- Frame of a cargo drone's sling release; the only path for a 200 kg load (1,962 N).
- Datum: hanging pin's axis, along y; z up; mm.
- Pin: 16 mm, between cheeks 22 apart that reach 16 below it, under a flat plate 22 above its axis.
- Load beam: 8 thick, 18 high, on an 8 mm pivot along x at y = -22, z = -78. Its tip ends at y = 92. It drops 75 degrees; a tail, reaching 16 above the pivot when open, must then stop it. Shut, it must not rise.
- Sling ring: 13 mm bar, on the beam at y = 0.
- Bolt under the tip: bush 14 outside, 25 long, along y at z = -85, from y = 94; it bears 390 N.
- Actuator flange: y = 130, two M5 screws 20 above and below the bolt.
- Sensor: M8 × 1, upright, y = 80.
- Outdoors; 50 a year.

With no second load path, I pay for reserve and mill the body from 7075-T6, 25 mm thick. One outline holds eye, fork, throat and bolt guide, so beam and bolt keep their positions to each other. Bare 7075 corrodes outdoors, most of all against the stainless pin, so the body is anodised, 10 µm thick, and sealed before the bush is pressed in. The film narrows each bore by 0.01 mm, so the bores are reamed that much larger. The eye turns on the pin, which therefore goes in greased, to spare the film and keep water out.

- **Eye:** 21 mm wide, which leaves 0.5 mm a side between the cheeks, so the hook swings freely.
- **Fork:** an 8.4 mm slot for the beam. Its floor is 16 mm above the pivot, where the tail stops at 75 degrees.
- **Throat:** 20 mm wide, so the 13 mm ring has 3.5 mm a side and stays near the pivot.
- **Bridge:** 0.3 mm over the shut beam, which keeps it from rising. It carries the sensor's hole.

The bridge is weakest over the throat's upper corner, about 18 × 25 mm. There 390 N at 80 mm gives 31 N m and 23 MPa, which leaves ample room for a snatched load.

The model, in build123d:

```python
"""Release body. Its sizes hold after anodising."""

from build123d import *

PITCH = {3: 0.5, 4: 0.7, 5: 0.8, 6: 1, 8: 1.25, 10: 1.5, 22: 1, 32: 1.5}
LEAD_IN = 0.5
BUSH_D = 14
PIVOT_D = 8
LEVER_T = 8
SLOT_HALF = LEVER_T / 2 + 0.2
CHEEK_GAP = 22
LOAD_PIN_D = 16
RELEASE_T, EYE_TOP, RELEASE_SHOULDER, THROAT_HALF, THROAT_TOP = 25, 15, -26, 10, -42
BEAM_Y = -22
BEAM_Z = -78
BEAM_HALF = 9
BEAM_TIP = 10
BEAM_PLAY = 0.3
FORK_HALF, FORK_FLOOR = 12, 16  # about the beam's pivot
BOLT_D = 12
BOLT_Z = BEAM_Z + BEAM_HALF - BEAM_TIP - BOLT_D / 2
GUIDE_Y = (94, 130)
GUIDE_HALF = 27
ACTUATOR_SCREW = 20
ACTUATOR_THREAD = 12
BEAM_SENSOR_Y = 80
BEAM_SENSOR_D = 8
DOWN = (Align.CENTER, Align.CENTER, Align.MAX)
SIDES = (1, -1)


def rounded(points):
    """A flat outline whose corners (x, y, r) are rounded by r."""
    with BuildSketch() as sketch:
        with BuildLine():
            Polyline([p[:2] for p in points], close=True)
        make_face()
        for x, y, radius in (p for p in points if len(p) > 2):
            fillet(sketch.vertices().sort_by_distance((x, y, 0))[0], radius)
    return sketch.sketch


def tapped(size, depth):
    """Blind tapped holes at the current locations, drilled two pitches deeper than the thread."""
    Cylinder(size / 2, depth, align=DOWN, mode=Mode.SUBTRACT)
    Cylinder((size - PITCH[size]) / 2, depth + 2 * PITCH[size], align=DOWN, mode=Mode.SUBTRACT)


def lead_in(diameter):
    """Chamfers the mouths of bores at the current locations."""
    Cone(diameter / 2 - LEAD_IN, diameter / 2 + LEAD_IN, 2 * LEAD_IN, align=DOWN, mode=Mode.SUBTRACT)


def facing(points, normal):
    return [Plane(point, z_dir=normal).location for point in points]


def release_outline():
    """In y and z about the load pin: an eye, the fork for the beam, a throat for the sling's ring, and a bridge to the bolt's guide."""
    eye, (near, far), back, foot = CHEEK_GAP / 2 - 0.5, GUIDE_Y, BEAM_Y - FORK_HALF, BEAM_Z - FORK_HALF
    bridge, top, bottom = BEAM_Z + BEAM_HALF + BEAM_PLAY, BOLT_Z + GUIDE_HALF, BOLT_Z - GUIDE_HALF
    return rounded([(-eye, EYE_TOP, 2), (eye, EYE_TOP, 2), (eye, RELEASE_SHOULDER, 6.5), (far, top, 1), (far, bottom, 1), (near, bottom, 6), (near, bridge, 6.5),
                    (THROAT_HALF, bridge, 2), (THROAT_HALF, THROAT_TOP, 8), (-THROAT_HALF, THROAT_TOP, 8), (-THROAT_HALF, foot, 6), (back, foot, 6),
                    (back, RELEASE_SHOULDER, 12), (-eye, RELEASE_SHOULDER, 6.5)])


with BuildPart() as part:
    extrude(Plane.YZ * release_outline(), RELEASE_T / 2, both=True)
    with Locations((0, BEAM_Y, BEAM_Z + FORK_FLOOR)):
        Box(2 * SLOT_HALF, 2 * FORK_HALF + 2, FORK_FLOOR + FORK_HALF, align=DOWN, mode=Mode.SUBTRACT)
    with Locations(facing([(0, 0, 0)], (0, 1, 0))):
        Hole(LOAD_PIN_D / 2)
    with Locations(facing([(0, BEAM_Y, BEAM_Z)], (1, 0, 0))):
        Hole(PIVOT_D / 2)
    with Locations(facing([(0, GUIDE_Y[1], BOLT_Z)], (0, 1, 0))):
        Cylinder(BUSH_D / 2, GUIDE_Y[1] - GUIDE_Y[0], align=DOWN, mode=Mode.SUBTRACT)
        lead_in(BUSH_D)
    with Locations(facing([(0, GUIDE_Y[1], BOLT_Z + side * ACTUATOR_SCREW) for side in SIDES], (0, 1, 0))):
        tapped(5, ACTUATOR_THREAD)
    with Locations((0, BEAM_SENSOR_Y)):
        Hole(BEAM_SENSOR_D / 2)

result = part.part
```
